We need the canopy of an indoor quadcopter: it closes the body, steadies the motors and carries camera and recorder. Datum: body centre at floor level, nose -y, left +x; mm.

- Flight board: top z 13.3, 0.8 thick, cut back at the nose to y -10.1 over a width of 12. Four 1.2 screws through it, 15.4 out on the diagonals, tips z 16.55.
- Motors: cans 6 diameter at (±16, ±16), tops z 18.45; shafts upward.
- Propellers: hubs from z 20, blades from z 21.6, radius 15.
- Lower shell: springy loops outboard of the shafts, inner radius 5.1, opening 44°, bar underside z 15.3.
- Recorder board: underside z 15.9, 0.8 thick, two 1 x 3 screws from below, 10.2 out at 45° and 225°.
- Memory card: 11 wide, z 14.5 to 15.5, from the left; socket at x 9.3.
- Switch knob: right side, 1.3 wide, travel 1.5, top z 14.5.
- Lens: 4.8 diameter, axis x 0, z 12.5.
- Emblem: self-adhesive disc, 11 diameter, 0.3 thick, centred on top.

It must survive falls. Yearly need: 200,000.

Light, tough and full of detail, the canopy is injection moulded in ABS. The switch's window runs out to the rim and needs no slide; the card's way in is closed all round, so it gets the mould's only one.

That passage narrows from 12.6 to 11.3 mm over a ramped sill, which leads an 11 mm card into its socket.

Each pod cap has a 6.04 mm seat for the can and stops 0.2 mm above it, so a long motor can't hold the shells apart. A 4 mm eye lets the shaft out. The cap's top leaves 0.4 mm under the hub. A half barrel of 5 mm bore takes the lens.

Lugs at radius 5.42 are ramped below to push the loops out 0.3 mm; their tops at z 15.05 leave 0.25 mm under the bars.

Posts of 2.8 mm hang from the roof: four for the shell screws and two for the recorder.

CAD program (FreeCAD, mm):

```python
"""Upper shell."""

import math
import FreeCAD as App
import Part
from FreeCAD import Vector

PITCH = 32  # between neighbouring shafts
ARM = PITCH / math.sqrt(2)  # centre to shaft
WALL = 0.95
DRAFT = 0.7
SEAM = 12.5  # rim of the lower shell, underside of the flight board, axis of the camera
BOARD_T = 0.8
DECK = SEAM + BOARD_T  # top of the flight board, rim of the upper shell
WAIST = 11.3
POD_R = 5.05
POD_BLEND = 3  # radius between an arm and its pod
BAY_X, BAY_R, BAY_W, BAY_TOP, BAY_EDGE = 11.15, 12.5, 14.6, 16.9, 0.7  # the hollow-fronted bay round the card's window, on both shells and the board
ROTORS = [("front left", -45), ("rear left", 45), ("rear right", 135), ("front right", 225)]
CANOPY = [(SEAM, 11.35, 4.1, 7, 5.05), (13.7, 11.2, 4.02, 7, 4.95), (14.9, 11.03, 3.92, 6.6, 4.8), (16.1, 10.8, 3.8, 6, 4.6), (17.2, 10.4, 3.6, 5.2, 4.35), (17.9, 9.6, 3.3, 4.2, 4),
          (18.3, 8.5, 2.9, 3.6, 3.5), (18.5, 7.4, 2.5, 3.2, 3)]
CROWN = [(17.5, 8.6, 3.05, 3.2, 3.3), (18.6, 7.9, 2.8, 3, 3.1), (19.4, 7.2, 2.45, 2.8, 2.8), (20, 6.4, 1.9, 2.6, 2.3), (20.5, 5.2, 1, 2.4, 1.5)]
CANOPY_ROOM = [(12, 10.45, 3.15, 7, 4.1), (13.4, 10.27, 3.07, 7, 4), (14.7, 10.08, 2.97, 6.6, 3.85), (15.9, 9.85, 2.85, 6, 3.65), (16.8, 9.2, 2.62, 4.8, 3.3), (17.5, 7.8, 2.2, 3.6, 2.75),
               (18.6, 6.5, 1.7, 2.8, 2.15), (19.6, 4.8, 0.85, 2.4, 1.3)]
CROWN_TOP, CROWN_AT_POD, CROWN_ARCH = 20.3, 18.6, 200
EMBLEM_D = 11
POD_TOP, CAP_R, CAP_EDGE, CAP_EYE_D = 19.6, 3.9, 0.9, 4
LUG_R, LUG_WIDEST, LUG_TOP, LUG_ANGLE = 5.42, 14.2, 15.05, 36  # it bends its loop out by 0.3, and leaves the bar room to close over a thick board
BARREL_D, BARREL_BORE, BARREL_FRONT, BARREL_FLARE = 6.9, 5, -13.8, 1
SKIRT_W = 11.6  # the nose of the upper shell comes down over the board's edge
CARD_WINDOW_W, CARD_WINDOW_TOP = 12.6, 15.9
CHUTE_BACK, THROAT_W, THROAT_TOP, SILL_TOP, SILL_FRONT, SILL_LIP = 9.4, 11.3, 15.75, 14.25, 10.8, 0.2  # leads the card from the window into its socket, and passes its ridge
KNOB_WINDOW_W, KNOB_WINDOW_TOP = 3.4, 14.8
POST_D, PILOT_SHARE, PILOT_TOP, RECORDER_PILOT_TOP = 2.8, 0.8, 18.4, 19.2  # a pilot hole cores its post up to the roof
SCREW_AT, RECORDER_SCREW_AT = 15.4, 10.2  # from the centre, along the arms
TRAY_BOTTOM = 10.2
MOTOR_D = 6
RECORDER_Z = 15.9
SHELL_SCREW_D, RECORDER_SCREW_D = 1.2, 1  # thread-forming, so they lock themselves in the posts
ORIGIN, UP = Vector(0, 0, 0), Vector(0, 0, 1)


def polar(r, angle):
    return r * math.cos(math.radians(angle)), r * math.sin(math.radians(angle))


PODS = [App.Placement(Vector(*polar(ARM, heading), 0), App.Rotation(UP, heading)) for _, heading in ROTORS]  # +x points outboard
SCREWS = [polar(SCREW_AT, heading) for _, heading in ROTORS]
RECORDER_SCREWS = [polar(RECORDER_SCREW_AT, heading) for heading in (45, 225)]


def outline(points, rounds):
    """A closed wire through the points; rounds gives the radius of a rounded corner by its index."""
    corners = []
    for i, p in enumerate(points):
        if i in rounds:
            r = rounds[i]
            before = (points[i - 1] - p).normalize()
            after = (points[(i + 1) % len(points)] - p).normalize()
            half = before.getAngle(after) / 2
            cut = r / math.tan(half)
            middle = p + (before + after).normalize() * (r / math.sin(half) - r)
            corners.append((p + before * cut, middle, p + after * cut))
        else:
            corners.append((p,))
    edges = []
    for corner, following in zip(corners, corners[1:] + corners[:1]):
        if len(corner) == 3:
            edges.append(Part.Arc(*corner).toShape())
        edges.append(Part.LineSegment(corner[-1], following[0]).toShape())
    return Part.Wire(edges)


def turned(profile, angle=360, heading=0, rounds={}):
    """A profile of (radius, height) turned through that angle about z, centred on the heading."""
    face = Part.Face(outline([Vector(r, 0, z) for r, z in profile], rounds))
    return face.revolve(ORIGIN, UP, angle).rotated(ORIGIN, UP, heading - angle / 2)


def at_pods(shape):
    return [shape.transformed(pod.toMatrix()) for pod in PODS]


def spline(points, steps, start, finish):
    """A cubic spline that passes the points at those parameters, with the given derivatives at its ends."""
    poles = [points[0], points[0] + start * ((steps[1] - steps[0]) / 3), *points[1:-1],
             points[-1] - finish * ((steps[-1] - steps[-2]) / 3), points[-1]]
    curve = Part.BSplineCurve()
    curve.buildFromPolesMultsKnots(poles, [4] + [1] * (len(steps) - 2) + [4], steps, False, 3)
    # shift the inner poles until the curve meets the points
    for _ in range(80):
        for i in range(1, len(points) - 1):
            curve.setPole(i + 2, curve.getPole(i + 2) + points[i] - curve.value(steps[i]))
    return curve.toShape()


def cross(z, waist, half, full, pod_r):
    """A level section of the four-armed body: hollow flanks that run out into straight arms, blended into round pods."""
    side = half * math.sqrt(2)
    reach = math.sqrt((pod_r + POD_BLEND) ** 2 - (half + POD_BLEND) ** 2)  # from the shaft back to where the blend begins
    steps = [-1, -0.8, -0.63, -0.48, -0.34, -0.18, 0, 0.18, 0.34, 0.48, 0.63, 0.8, 1]
    end = (ARM - reach - half) / math.sqrt(2)
    rise = lambda x: ((waist - side) ** full + abs(x) ** full) ** (1 / full)
    flank = [Vector(end * s, side + rise(end * s) - (rise(end) - end) * s ** 4, z) for s in steps]
    on_pod = lambda x, y: App.Rotation(UP, 45).multVec(Vector(ARM + x, y, z))
    share = pod_r / (pod_r + POD_BLEND)
    meet = [on_pod(-reach * share, way * (half + POD_BLEND) * share) for way in (1, -1)]
    turn = math.acos((half + POD_BLEND) / (pod_r + POD_BLEND)) / 2
    blend = [on_pod(-reach + POD_BLEND * math.sin(turn), way * (half + POD_BLEND - POD_BLEND * math.cos(turn))) for way in (1, -1)]
    quarter = [spline(flank, steps, Vector(end, -end, 0), Vector(end, end, 0)),
               Part.Arc(flank[-1], blend[0], meet[0]).toShape(),
               Part.Arc(meet[0], on_pod(pod_r, 0), meet[1]).toShape(),
               Part.Arc(meet[1], blend[1], on_pod(-reach, -half)).toShape()]
    return Part.Wire([edge.rotated(ORIGIN, UP, -90 * k) for k in range(4) for edge in quarter])


def body(sections):
    """A smooth loft through level sections."""
    return Part.makeLoft([cross(*row) for row in sections], True, False, False, 8)


def under_dome(sections, drop=0):
    """A loft through level sections, topped by the dome that falls from the emblem's seat to the pods."""
    seat = Vector(EMBLEM_D / 2 + 0.1, 0, CROWN_TOP - drop)
    rim = Vector(ARM + POD_R, 0, CROWN_AT_POD - drop - 0.7)
    chord = seat - rim
    sagitta = CROWN_ARCH - math.sqrt(CROWN_ARCH ** 2 - (chord.Length / 2) ** 2)
    crest = (seat + rim) * 0.5 + Vector(chord.z, 0, -chord.x).normalize() * sagitta
    sides = Part.makePolygon([seat, Vector(0, 0, seat.z), Vector(0, 0, TRAY_BOTTOM), Vector(rim.x, 0, TRAY_BOTTOM), rim])
    profile = Part.Wire(sides.Edges + [Part.Arc(rim, crest, seat).toShape()])
    dome = Part.Face(profile).revolve(ORIGIN, UP, 360)
    return body(sections).common(dome)


def half_barrel(way):
    """The upper (1) or lower (-1) half of the tube round the lens, flared where it grows out of the nose."""
    r, neck, root = BARREL_D / 2, BARREL_FRONT + 1.5, -WAIST + 1.1
    points = [(0, BARREL_FRONT), (r - 0.03, BARREL_FRONT), (r, neck), (r + BARREL_FLARE, root), (0, root)]
    profile = outline([Vector(x, y, SEAM) for x, y in points], {1: 0.3, 2: 3})
    return Part.Face(profile).revolve(Vector(0, 0, SEAM), Vector(0, -way, 0), 180)


def lens_bore():
    return Part.makeCylinder(BARREL_BORE / 2, 6, Vector(0, BARREL_FRONT - 1, SEAM), Vector(0, 1, 0))


def window(width, mouth, end, heading):
    """A notch through the flank at that heading, from its open mouth to its closed end, with draft on its jambs."""
    points = [(-width / 2 - 0.15, mouth), (width / 2 + 0.15, mouth), (width / 2, end), (-width / 2, end)]
    profile = outline([Vector(WAIST - 2.2, y, z) for y, z in points], {})
    return Part.Face(profile).extrude(Vector(4.4, 0, 0)).rotated(ORIGIN, UP, heading)


def bay(bottom, top, lean):
    """The upright, hollow front of the left flank, which ends in a step at each arm. It narrows upward to a round shoulder (1), or downward (-1)."""
    rim, far = (bottom, top)[::lean]
    slope, centre = math.tan(math.radians(DRAFT)), Vector(BAY_X + BAY_R, 0, 0)
    shoulder = (BAY_R + slope * (top - bottom), far)
    front = turned([(BAY_R, rim), shoulder, (BAY_R + 2.4, far), (BAY_R + 2.4, rim)], 90, 180, {1: BAY_EDGE} if lean > 0 else {})
    wide, narrow = BAY_W / 2, BAY_W / 2 - slope * (top - bottom)
    between = outline([Vector(0, -wide, rim), Vector(0, wide, rim), Vector(0, narrow, far), Vector(0, -narrow, far)], {})
    return front.translated(centre).common(Part.Face(between).extrude(centre))


def chute_block():
    """What the room leaves standing behind the card's window for its sill, jambs and lintel"""
    back, front, half = CHUTE_BACK + 0.07, BAY_X + 2, THROAT_W / 2 + WALL - 0.1
    splay = 1 / (front - back)
    plans = []
    for z in (SEAM - 1, CROWN_TOP):
        grow = (z - SEAM + 1) * math.tan(math.radians(DRAFT))
        near = half - grow * splay + grow * math.hypot(1, splay)
        wide = half + 1 + grow * splay + grow * math.hypot(1, splay)
        points = [(back - grow, -near), (front + grow, -wide), (front + grow, wide), (back - grow, near)]
        plans.append(outline([Vector(x, y, z) for x, y in points], {0: 0.5 + grow, 3: 0.5 + grow}))
    return Part.makeLoft(plans, True, True)


def card_chute():
    """The card's way in: the window, then a ramped sill and tapered jambs that close on the socket's mouth."""
    reach = BAY_X + 3
    out = (reach - SILL_FRONT) * math.tan(math.radians(DRAFT))
    funnel = [(CHUTE_BACK - 0.1, THROAT_W, SILL_TOP, THROAT_TOP), (CHUTE_BACK + 0.6, THROAT_W + 0.02, SILL_TOP - 0.01, THROAT_TOP + 0.01),
              (SILL_FRONT, CARD_WINDOW_W, DECK + SILL_LIP, CARD_WINDOW_TOP), (SILL_FRONT + 0.05, CARD_WINDOW_W + 0.01, SEAM, CARD_WINDOW_TOP + 0.01),
              (reach, CARD_WINDOW_W + 2 * out, SEAM - out, CARD_WINDOW_TOP + out)]
    sections = [outline([Vector(x, -width / 2, low), Vector(x, width / 2, low), Vector(x, width / 2, high), Vector(x, -width / 2, high)], {})
                for x, width, low, high in funnel]
    return Part.makeLoft(sections, True, True)


def knob_window():
    return window(KNOB_WINDOW_W, SEAM - 1, KNOB_WINDOW_TOP, 180)


def pod_cap():
    """The cap over a motor, and the lug, ramped below, that the lower shell's loop hooks over."""
    cap = Part.makeCone(CAP_R + 0.1, CAP_R - 0.1, 2.6, Vector(0, 0, POD_TOP - 2.6))
    cap = cap.makeFillet(CAP_EDGE, [e for e in cap.Edges if e.CenterOfMass.z > POD_TOP - 0.01])
    lug = turned([(POD_R - WALL, SEAM), (LUG_R - 0.25, SEAM), (LUG_R - 0.25, DECK - 0.05), (LUG_R, LUG_WIDEST), (LUG_R - 0.02, LUG_TOP), (POD_R - WALL, LUG_TOP)], LUG_ANGLE)
    return [cap, lug]


def post(screw_d, bottom, pilot_top):
    """A screw post that hangs from the roof, with a lead-in for the screw"""
    r, pilot, top = POST_D / 2, PILOT_SHARE * screw_d / 2, pilot_top + 0.4
    return turned([(pilot + 0.15, bottom), (r + 0.02, bottom), (r + 0.09, top), (0, top), (0, pilot_top), (pilot - 0.02, pilot_top), (pilot + 0.01, bottom + 0.2)])


def make_upper_shell():
    seat, eye = MOTOR_D / 2 + 0.02, CAP_EYE_D / 2
    shell = body(CANOPY).fuse(under_dome(CROWN)).removeSplitter()
    shell = shell.multiFuse([piece for part in pod_cap() for piece in at_pods(part)]).removeSplitter()
    shell = shell.multiFuse([half_barrel(1), bay(SEAM, BAY_TOP, 1)]).removeSplitter()
    # hollow, with a seat and an eye for each motor
    shell = shell.cut(under_dome(CANOPY_ROOM, WALL).cut(chute_block()))
    shell = shell.cut(at_pods(turned([(0, SEAM), (seat + 0.08, SEAM), (seat, POD_TOP - WALL), (eye + 0.02, POD_TOP - WALL), (eye, POD_TOP + 0.5), (0, POD_TOP + 0.5)], heading=180)))
    shell = shell.cut([lens_bore(), card_chute(), knob_window()])
    # rebate for the flight board, all round but for the nose
    rebate = Part.makeBox(3 * ARM, 3 * ARM, 2, Vector(-1.5 * ARM, -1.5 * ARM, DECK - 2))
    nose = Part.makeBox(SKIRT_W, 8, 4, Vector(-SKIRT_W / 2, -WAIST - 4, DECK - 3))
    shell = shell.cut(rebate.cut(nose)).removeSplitter()
    # four posts clamp the flight board on the bosses of the lower shell; two carry the recorder
    posts = [post(SHELL_SCREW_D, DECK, PILOT_TOP).translated(Vector(x, y, 0)) for x, y in SCREWS]
    posts += [post(RECORDER_SCREW_D, RECORDER_Z + BOARD_T, RECORDER_PILOT_TOP).translated(Vector(x, y, 0)) for x, y in RECORDER_SCREWS]
    return shell.multiFuse(posts).removeSplitter()


result = make_upper_shell()
Part.show(result)
```
